The hub joins two folding blades to a drone's motor. From the motor's flat top face as datum, a 2 mm shaft stands up 1.8 mm on the axis, with M2 threads 5.3 mm either side of it for screws with heads 4 mm wide and 1.6 mm high. At right angles to these, each blade pivots 7.5 mm from the axis on an eye 8.4 mm across and 2.9 mm thick with a 4.44 mm hole; its neck is 7 mm wide, and it must stop after swinging 120 degrees either way. A plate with 1.9 mm holes over both pivots, for 1.7 mm screws, closes the top, and the hub may stand no higher than 7 mm. At 9,000 rpm each blade pulls outward with about 85 N, and the rotor lifts 3.8 N, outdoors; 200,000 hubs a year.

The 85 N pull rules the part, so I mould it in nylon with 30% glass, with all posts drawn from one mould half.

A 1.6 mm base carries two 5.8 mm columns up to 3.7 mm, just above the M2 screw heads, so the blades swing over them. From there 4.2 mm posts rise to 6.8 mm. That leaves 3.1 mm for a 2.9 mm eye, enough to turn freely without flapping. At the root of the post, even without help from the top plate, 85 N acting 1.55 mm above it gives about 18 MPa.

The weakest section is the base just inside each column, 4.6 mm from the axis, where it is 6 mm wide and 1.6 mm thick. The pull acts 4.45 mm above the base's mid-plane, which makes 378 N mm. The column's outer foot, 10.4 mm from the axis, bears on the motor while the M2 screws hold the middle down. With the bending shared evenly between this section and the line of the screws, the foot presses with about 47 N. That leaves 378 - 47 x 5.8 = 105 N mm, or 41 MPa; with 9 MPa of plain tension it comes to about 50 MPa, again without the top plate. Damp nylon with 30% glass breaks at about 100 MPa, so the base holds with a factor of 2, as long as the M2 screws stay tight.

A central post 6 mm across is the stop. At 120 degrees the blade's centre line passes 7.5 x sin 120° = 6.5 mm from the axis; less half the neck, that leaves 3 mm, the post's radius. The post is hollow, which keeps its wall near 1.2 mm. A 2.05 mm hole in its floor centres the hub on the shaft.

The pivot posts have tapered pilot holes for the plate's screws and chamfered tops to guide the eyes on.

CAD program (CadQuery, mm):

```python
"""Propeller hub."""

import math
import cadquery as cq

DRAFT = 1.0
BOSS_DRAFT = 0.8
DEEP_DRAFT = 0.6
SHELL = dict(d=1.7, pilot=1.35, clear=1.9, head=3.6, boss=3.8)
HARD_SHELL = dict(SHELL, pilot=1.4)  # in glass-filled nylon
M2_CLEAR = 2.2
LEAD_IN = 0.3
SHAFT_D = 2
HUB_PITCH = 10.6
BLADE_PIVOT = 7.5
HUB_PLATE, HUB_COLUMN, HUB_TOP, HUB_STOP_R = 1.6, 3.7, 6.8, 3
BLADE_POST_D = 4.2


def tan(degrees):
    return math.tan(math.radians(degrees))


def pegs(places, z0, z1, d, draft=DRAFT):
    """Round pegs or core pins, d across at z1; they widen toward their root z0."""
    height = abs(z1 - z0)
    cone = cq.Solid.makeCone(
        d / 2 + height * tan(draft), d / 2, height, cq.Vector(0, 0, z0), cq.Vector(0, 0, z1 - z0)
    )
    return cq.Workplane("XY").pushPoints(places).eachpoint(lambda loc: cone.moved(loc))


HUB_HOLES = [(0, HUB_PITCH / 2), (0, -HUB_PITCH / 2)]
BLADE_PIVOTS = [(BLADE_PIVOT, 0), (-BLADE_PIVOT, 0)]

hub = (
    cq.Workplane("XY")
    .circle(5.5)
    .extrude(HUB_PLATE)
    .union(cq.Workplane("XY").slot2D(HUB_PITCH + 5.2, 5.2, 90).extrude(HUB_PLATE))
    .union(cq.Workplane("XY").slot2D(2 * BLADE_PIVOT + 4, 4).extrude(HUB_PLATE))
)

hub = (
    hub.union(pegs(BLADE_PIVOTS, 0, HUB_COLUMN, 5.8))
    .union(pegs(BLADE_PIVOTS, HUB_COLUMN, HUB_TOP - LEAD_IN, BLADE_POST_D, DEEP_DRAFT))
    .union(pegs(BLADE_PIVOTS, HUB_TOP - LEAD_IN, HUB_TOP, BLADE_POST_D - 2 * LEAD_IN, 45))
    .union(pegs([(0, 0)], 0, HUB_TOP, 2 * HUB_STOP_R - 0.06, DEEP_DRAFT))  # the blades fold against this post
)

hub = (
    hub.cut(cq.Workplane("XY").pushPoints(HUB_HOLES).circle(M2_CLEAR / 2).extrude(HUB_PLATE))
    .cut(cq.Workplane("XY").circle((SHAFT_D + 0.05) / 2).extrude(2))
    .cut(pegs([(0, 0)], HUB_TOP, 2, 3.4))
)

# Cored holes for thread-forming screws; the deep ones taper.
pilot_d = HARD_SHELL["pilot"] + (5 - 2 * HUB_TOP) * tan(BOSS_DRAFT)
hub = hub.cut(pegs(BLADE_PIVOTS, HUB_TOP, 0, pilot_d, BOSS_DRAFT))

result = hub
```
